This housing closes the brake section of a servo motor and carries the encoder. Distances run rearwards from its front joint; angles count anticlockwise from the right, seen from behind.

1. Front: a 124 mm bore, 4.5 deep. Four M5 screws on a 138 circle at 30, 120, 210 and 300°, threaded 26 mm ahead. Two screw heads, 8.5 x 5, stand out at 150 and 330°.
2. Inside: a 110 mm brake, ending at 25.5; a 15 mm shaft with a 15 x 23 x 3 dust seal.
3. Rear, at 34.5: a cover with a 74 mm bore, 4.7 deep, and four M3 on a 90 circle at 45°; an encoder base, 64 across, with three M3 on a 54 circle at 90, 210 and 330°.
4. Top: a 25.4 mm square connector, M3 on an 18 mm square, at 13, and 29.5 right of the axis.
5. M8 heads, 13 across, pass along the corners on a 145 circle.
6. IP67. 10,000 yearly.

One piece has to centre on the bracket, seal at both ends and hold the encoder true to the shaft. A die casting in A380 gives the shape; turning gives the fits.

The front spigot is 123.96 mm across and 4.2 long, with a groove that squeezes a 1.5 mm O-ring by 0.35. The bore inside is 119 at its mouth, which leaves 1.4 mm under the groove and about 4 mm of air round the brake. At the rear, a 74 mm spigot takes the cover, and a 64 mm seat inside it takes the encoder base. The dust seal sits in a 23 mm bore in the wall between brake and encoder.

The tie screws run outside the O-ring, so their holes need no seal. Two notches, 7 mm deep, clear the bracket's screw heads. The corners are scooped for the M8 heads, and all but one of the lobes beside them are cored out from the front; the connector's port hollows the last. The connector's port stands on a raised boss and needs one slide in the die.

The part in FreeCAD (millimetres):

```python
"""Brake housing."""

import math

import FreeCAD as App
import Part
from FreeCAD import Vector

PITCH = {2.5: 0.45, 3: 0.5, 4: 0.7, 5: 0.8}
CLEARANCE = {2.5: 2.7, 3: 3.4, 4: 4.5, 5: 5.5}
DRILL_POINT = 140
STOCK = 0.5  # on the machined faces of die castings
DRAFT, CORE_DRAFT = 1, 2
LEAD_IN = 0.5
PILOT_PLAY = 0.04  # H7/g6 on spigots and pilots
SEAL_WIDTH = 2
SEAL_DEPTH = 1.15
SPIGOT = 4.5  # length of the rear spigot; the front one is 0.3 shorter
SIDE, LAND, SCOOP_R, EDGE_R = 130, 85, 12, 1.5
HOUSING_AT = 102
ENCODER_AT = 136.5
TIE_PCD, TIE_ANGLES = 138, (30, 120, 210, 300)
BRACKET_SCREW_ANGLES = (150, 330)
LOBE_ANGLES = (30, 60, 120, 150, 210, 240, 300, 330)
LOBE_FLOOR = 4.5  # the metal left between a pocket's floor and a tie screw's seat
CAST_R, ROOT_R = 0.8, 0.6  # inside corners of the die castings, and roots of their ribs and bosses
HOUSING_SPIGOT_D = 124
SMALL_HOLES = 18
PORT_CROSS = (20.4, 12)
HOUSING, HOUSING_SIDE, HOUSING_WALL = 29.5, 128.4, 3
HOUSING_CORNER, HOUSING_CROWN_D = 26, (128, 152)
HOUSING_BORE, TIE_BOSS_D, TIE_SEAT_D = 119, 10.4, 12
HOUSING_POCKET = [(61.9, 26), (61.9, 39.5), (51, 39.5), (58.6, 26)]
HEAD_NOTCH_W, HEAD_NOTCH_DEPTH = 12, 7
BRAKE_PORT, BRAKE_PORT_TOP, BRAKE_PORT_FROM = (29.5, 13), 71.5, 16.5
PLATFORM = ENCODER_AT - HOUSING_AT
PLATFORM_D, ENCODER_SPIGOT_D, SHAFT_HOLE_D = 80, 74, 17
DUST_SEAL, DUST_SEAL_FLOOR, DUST_SEAL_BOSS = (15, 23, 3), 30.7, (30, 29)  # shuts the brake's dust out of the encoder; its boss's diameter and front face
BRAKE_LEAD_ANGLE = 60
LUG_PCD = 90
LUG_ANGLES = (45, 135, 225, 315)
LUG_D = 10
CARRIER_D = 64
CARRIER_BORE = 38
CARRIER_PCD = 54
CARRIER_SCREW_ANGLES = (90, 210, 330)

ORIGIN, X_AXIS, Z_AXIS = Vector(0, 0, 0), Vector(1, 0, 0), Vector(0, 0, 1)


def polar(radius, angle):
    return radius * math.cos(math.radians(angle)), radius * math.sin(math.radians(angle))


def circle_of(pcd, angles, z=0):
    """Points on a pitch circle."""
    return [Vector(*polar(pcd / 2, angle), z) for angle in angles]


def square_of(width, centre=(0, 0)):
    """The corners of a hole pattern."""
    return [(centre[0] + i * width / 2, centre[1] + j * width / 2) for i, j in ((1, 1), (-1, 1), (-1, -1), (1, -1))]


def lean(depth, angle=CORE_DRAFT):
    return depth * math.tan(math.radians(angle))


def outline(points, inset=0):
    """A closed wire through (u, v) or (u, v, corner radius), moved inwards by the inset."""
    clockwise = sum((b[0] - a[0]) * (b[1] + a[1]) for a, b in zip(points, [*points[1:], points[0]])) > 0
    if clockwise:
        points = points[::-1]
    corners = []
    for i, point in enumerate(points):
        before, after = points[i - 1], points[(i + 1) % len(points)]
        here = Vector(point[0], point[1], 0)
        d1 = (here - Vector(before[0], before[1], 0)).normalize()
        d2 = (Vector(after[0], after[1], 0) - here).normalize()
        n1, n2 = Vector(-d1.y, d1.x, 0), Vector(-d2.y, d2.x, 0)
        turn = math.atan2(d1.cross(d2).z, d1.dot(d2))
        side = 1 if turn > 0 else -1
        here = here + (n1 + n2) * (inset / (1 + n1.dot(n2)))
        if len(point) > 2:
            radius = point[2] - side * inset
            reach = radius * math.tan(abs(turn) / 2)
            start, end = here - d1 * reach, here + d2 * reach
            centre = start + n1 * (side * radius)
            middle = centre + (here - centre).normalize() * radius
            corners.append((start, middle, end))
        else:
            corners.append((here, None, here))
    edges = []
    for i, (start, middle, end) in enumerate(corners):
        if middle is not None:
            edges.append(Part.Arc(start, middle, end).toShape())
        edges.append(Part.LineSegment(end, corners[(i + 1) % len(corners)][0]).toShape())
    return Part.Wire(edges)


def tapered(points, depth, draft):
    """A drafted block that stands on z = 0."""
    top = outline(points, lean(depth, draft)).translated(Vector(0, 0, depth))
    return Part.makeLoft([outline(points), top], True, True)


def half_section(points):
    """A face through (r, z), to be revolved."""
    return Part.Face(outline(points)).rotated(ORIGIN, X_AXIS, 90)


def band(inner_d, outer_d, z0, z1):
    return half_section([(inner_d / 2, z0), (outer_d / 2, z0), (outer_d / 2, z1), (inner_d / 2, z1)])


def turned_off(contour, air):
    """What the lathe takes between a contour and the level air beyond it."""
    return half_section([*contour, (contour[-1][0], air), (contour[0][0], air)])


def seal_groove(spigot_d, middle):
    return band(spigot_d - 2 * SEAL_DEPTH, spigot_d + 2, middle - SEAL_WIDTH / 2, middle + SEAL_WIDTH / 2)


def tap_drill(size, depth):
    """Diameter and full depth of the hole under a thread."""
    return size - PITCH[size], depth + 1.6 * PITCH[size]


def tapped_hole(size, depth):
    """A blind tapped hole that runs from the origin along -z."""
    core, drilled = tap_drill(size, depth)
    return half_section([(0, 0), (size / 2, 0), (size / 2, -depth), (core / 2, -depth), (core / 2, -drilled),
                         (0, -drilled - lean(core / 2, 90 - DRILL_POINT / 2))]).revolve(ORIGIN, Z_AXIS, 360)


def quartered(points):
    """A closed outline from the points of its first quarter, mirrored about both axes."""
    half = [*points, *[(-p[0], *p[1:]) for p in reversed(points)]]
    return [*half, *[(p[0], -p[1], *p[2:]) for p in reversed(half)]]


def scooped_corner(side=SIDE):
    return [(side / 2, LAND / 2, EDGE_R), (LAND / 2, LAND / 2, SCOOP_R), (LAND / 2, side / 2, EDGE_R)]


def slot(start, end, width, z=0):
    start, end = Vector(start[0], start[1], z), Vector(end[0], end[1], z)
    along = (end - start).normalize() * (width / 2)
    across = Vector(-along.y, along.x, 0)
    return Part.Wire([
        Part.LineSegment(start - across, end - across).toShape(),
        Part.Arc(end - across, end + along, end + across).toShape(),
        Part.LineSegment(end + across, start + across).toShape(),
        Part.Arc(start + across, start - along, start - across).toShape(),
    ])


def cored(points, z, depth, draft=CORE_DRAFT):
    """What a core leaves out: a drafted pocket with a rounded floor."""
    core = tapered(points, depth, draft)
    floor = [e for e in core.Edges if e.CenterOfMass.z > depth - 0.01]
    return core.makeFillet(CAST_R - 0.2, floor).translated(Vector(0, 0, z))


def in_lobe(points, angle):
    """Points given for the lobe at 30 degrees, moved to the lobe at this angle."""
    turn = round(angle / 90) * 90
    return [polar(math.hypot(x, y), turn + math.copysign(math.degrees(math.atan2(y, x)), angle - turn)) for x, y in points]


def lobe_pocket(angle, corners):
    return [(*p, 1.6) for p in in_lobe(corners, angle)]


def port_core(centre, top, depth):
    """The cross-shaped side core under a small receptacle, from above its seat at y = top."""
    reach, arm = PORT_CROSS[0] / 2, PORT_CROSS[1] / 2
    core = tapered(quartered([(reach, arm, 2), (arm, arm, 1.5), (arm, reach, 2)]), depth, CORE_DRAFT)
    return core.rotated(ORIGIN, X_AXIS, 90).translated(Vector(centre[0], top + 1, centre[1]))


def new_edges(joined, *parts):
    """The edges along which the parts meet, which none of them had before."""
    old = Part.makeCompound([edge for part in parts for edge in part.Edges])
    found = []
    for edge in joined.Edges:
        middle = edge.valueAt((edge.FirstParameter + edge.LastParameter) / 2)
        if Part.Vertex(middle).distToShape(old)[0] > 1e-3:
            found.append(edge)
    return found


OUTSIDE = 90  # a radius that clears every casting


def spigot_contour(diameter, end, way, inner_r, outer_r):
    """A spigot and the joint face round it; way runs from its end to that face."""
    r = (diameter - PILOT_PLAY) / 2
    return [(inner_r, end), (r - 0.3, end), (r, end + way * 0.3), (r, end + way * SPIGOT), (outer_r, end + way * SPIGOT)]


HOUSING_FRONT_CONTOUR = spigot_contour(HOUSING_SPIGOT_D, 0.3 - SPIGOT, 1, HOUSING_BORE / 2 - 1, OUTSIDE - 4)[:3] + [((HOUSING_SPIGOT_D - PILOT_PLAY) / 2, 0), (OUTSIDE - 4, 0)]
HOUSING_REAR_CONTOUR = spigot_contour(ENCODER_SPIGOT_D, PLATFORM + SPIGOT, -1, CARRIER_D / 2 - 2, (LUG_PCD + LUG_D) / 2 + 1.5)
CARRIER_SEAT_CONTOUR = [(CARRIER_D / 2 + LEAD_IN, PLATFORM + SPIGOT), (CARRIER_D / 2, PLATFORM + SPIGOT - LEAD_IN), (CARRIER_D / 2, PLATFORM), (CARRIER_BORE / 2 - 2, PLATFORM)]
DUST_SEAL_CONTOUR = [(DUST_SEAL[1] / 2 + 0.3, PLATFORM - STOCK), (DUST_SEAL[1] / 2, PLATFORM - STOCK - 0.8), (DUST_SEAL[1] / 2, DUST_SEAL_FLOOR),
                     (SHAFT_HOLE_D / 2 - 0.5, DUST_SEAL_FLOOR)]
HOUSING_SEALS = (0.15 - SPIGOT / 2, PLATFORM + SPIGOT / 2)
HEAD_NOTCHES = [(polar(TIE_PCD / 2, a), tuple(p + q for p, q in zip(polar(TIE_PCD / 2, a), polar(HEAD_NOTCH_W + 4, a - 15)))) for a in BRACKET_SCREW_ANGLES]
PORT_TAP = 6.9
LUG_TAP = 5.3
BRAKE_PORT_DEPTH = 31
CARRIER_BOSS = 7


def housing_room():
    """The room for the brake, out to the shaft's hole."""
    wall, floor, boss, front = HOUSING - HOUSING_WALL, PLATFORM - 4, DUST_SEAL_BOSS[0] / 2, DUST_SEAL_BOSS[1]
    return half_section([(0, -SPIGOT - 1), (HOUSING_BORE / 2, -SPIGOT - 1), (HOUSING_BORE / 2 - 0.7, wall, 1), (PLATFORM_D / 2 - 4, wall, 1.5),
                         (PLATFORM_D / 2 - 4.5, floor, 1.5), (boss + 1, floor, CAST_R), (boss, front, CAST_R), (SHAFT_HOLE_D / 2 + 0.1, front),
                         (SHAFT_HOLE_D / 2, DUST_SEAL_FLOOR + STOCK), (0, DUST_SEAL_FLOOR + STOCK)]).revolve(ORIGIN, Z_AXIS, 360)


def cast_brake_housing():
    section = quartered(scooped_corner(HOUSING_SIDE))
    section[2:3] = [(LAND / 2, BRAKE_PORT_TOP + 0.8, 1), (BRAKE_PORT_FROM, BRAKE_PORT_TOP + 0.8, 1), (BRAKE_PORT_FROM, HOUSING_SIDE / 2, 1)]
    ring, spigot, nose = PLATFORM + SPIGOT + STOCK, HOUSING_SPIGOT_D / 2 + 0.4, 0.3 - SPIGOT - STOCK
    casting = tapered(section, HOUSING + STOCK, DRAFT).translated(Vector(0, 0, -STOCK))
    crown = turned_off([(HOUSING_CROWN_D[0] / 2, HOUSING), (HOUSING_CROWN_D[1] / 2, HOUSING_CORNER), (OUTSIDE, HOUSING_CORNER)], HOUSING + 1)
    casting = casting.cut(crown.revolve(ORIGIN, Z_AXIS, 360))
    height = HOUSING_CORNER + 2 * STOCK
    for point in circle_of(TIE_PCD, TIE_ANGLES, -STOCK):
        casting = casting.fuse(Part.makeCone(TIE_BOSS_D / 2, TIE_BOSS_D / 2 - lean(height, 0.6), height, point)).removeSplitter()
    front = half_section([(0, 0), (spigot + 1.1, 0), (spigot + 1.1, -STOCK), (spigot + 0.15, -STOCK, CAST_R), (spigot, nose), (0, nose)])
    casting = casting.fuse(front.revolve(ORIGIN, Z_AXIS, 360)).removeSplitter()
    # Platform, spigot and screw bosses for the encoder
    platform = half_section([(0, HOUSING - 1), (PLATFORM_D / 2 + 2, HOUSING - 1), (PLATFORM_D / 2 + 2, HOUSING), (PLATFORM_D / 2 + 0.25, HOUSING, CAST_R),
                             (PLATFORM_D / 2, PLATFORM + STOCK), (ENCODER_SPIGOT_D / 2 + 0.65, PLATFORM + STOCK, CAST_R), (ENCODER_SPIGOT_D / 2 + STOCK, ring),
                             (CARRIER_D / 2 - 0.4, ring), (CARRIER_D / 2 - 0.6, PLATFORM + STOCK, CAST_R), (CARRIER_BORE / 2 - 1, PLATFORM + STOCK),
                             (CARRIER_BORE / 2 - 2, PLATFORM - STOCK), (0, PLATFORM - STOCK)])
    casting = casting.fuse(platform.revolve(ORIGIN, Z_AXIS, 360)).removeSplitter()
    height = PLATFORM + STOCK - HOUSING + 1
    for angle in LUG_ANGLES:
        start, end = polar(PLATFORM_D / 2 - 1, angle), polar(LUG_PCD / 2, angle)
        lug = Part.makeLoft([slot(start, end, LUG_D - 2, HOUSING - 1),
                             slot(start, end, LUG_D - 2 - 2 * lean(height), PLATFORM + STOCK)], True, True)
        joined = casting.fuse(lug).removeSplitter()
        root = [e for e in new_edges(joined, casting, lug) if e.CenterOfMass.z < PLATFORM]
        casting = joined.makeFillet(ROOT_R, root)
    casting = casting.cut(housing_room())
    casting = casting.cut(Part.makeCylinder(DUST_SEAL[1] / 2 - 0.3, PLATFORM - DUST_SEAL_FLOOR - STOCK, Vector(0, 0, DUST_SEAL_FLOOR + STOCK)))
    height = CARRIER_BOSS - 3
    for point in circle_of(CARRIER_PCD, CARRIER_SCREW_ANGLES, PLATFORM - CARRIER_BOSS):
        boss = Part.makeCone(7.5 / 2 - lean(height, 3), 7.5 / 2, height, point)
        joined = casting.fuse(boss).removeSplitter()
        casting = joined.makeFillet(ROOT_R, new_edges(joined, casting, boss))
    for angle in LOBE_ANGLES:
        if angle != BRAKE_LEAD_ANGLE:  # the port's core hollows that lobe
            casting = casting.cut(cored(lobe_pocket(angle, HOUSING_POCKET), -STOCK, HOUSING_CORNER + STOCK - LOBE_FLOOR))
    return casting.cut(port_core(BRAKE_PORT, BRAKE_PORT_TOP, BRAKE_PORT_DEPTH))


housing = cast_brake_housing()
turnings = [
    turned_off(HOUSING_FRONT_CONTOUR, -SPIGOT - 2),
    turned_off(HOUSING_REAR_CONTOUR, PLATFORM + SPIGOT + 2),
    turned_off(CARRIER_SEAT_CONTOUR, PLATFORM + SPIGOT + 2),
    turned_off(DUST_SEAL_CONTOUR, PLATFORM),
]
for diameter, middle in zip((HOUSING_SPIGOT_D, ENCODER_SPIGOT_D), HOUSING_SEALS):
    turnings.append(seal_groove(diameter, middle))
for turning in turnings:
    housing = housing.cut(turning.revolve(ORIGIN, Z_AXIS, 360))
for point in circle_of(TIE_PCD, TIE_ANGLES, HOUSING_CORNER):
    housing = housing.cut(Part.makeCylinder(CLEARANCE[5] / 2, 2 * OUTSIDE, point - Vector(0, 0, OUTSIDE)))
    housing = housing.cut(Part.makeCylinder(TIE_SEAT_D / 2, 5, point))
for start, end in HEAD_NOTCHES:  # clear of the rear bracket's two screws
    housing = housing.cut(Part.Face(slot(start, end, HEAD_NOTCH_W)).extrude(Vector(0, 0, HEAD_NOTCH_DEPTH)))
for point in circle_of(CARRIER_PCD, CARRIER_SCREW_ANGLES, -OUTSIDE):
    housing = housing.cut(Part.makeCylinder(3 / 2, 2 * OUTSIDE, point))
for point in circle_of(LUG_PCD, LUG_ANGLES, PLATFORM):
    housing = housing.cut(tapped_hole(3, LUG_TAP).translated(point))
housing = housing.cut(Part.makeBox(2 * SIDE, 2, 2 * SIDE, Vector(-SIDE, BRAKE_PORT_TOP, -SIDE)))
for x, z in square_of(SMALL_HOLES, centre=BRAKE_PORT):
    hole = tapped_hole(3, PORT_TAP).rotated(ORIGIN, X_AXIS, -90)
    housing = housing.cut(hole.translated(Vector(x, BRAKE_PORT_TOP, z)))

result = housing.removeSplitter()
Part.show(result)
```
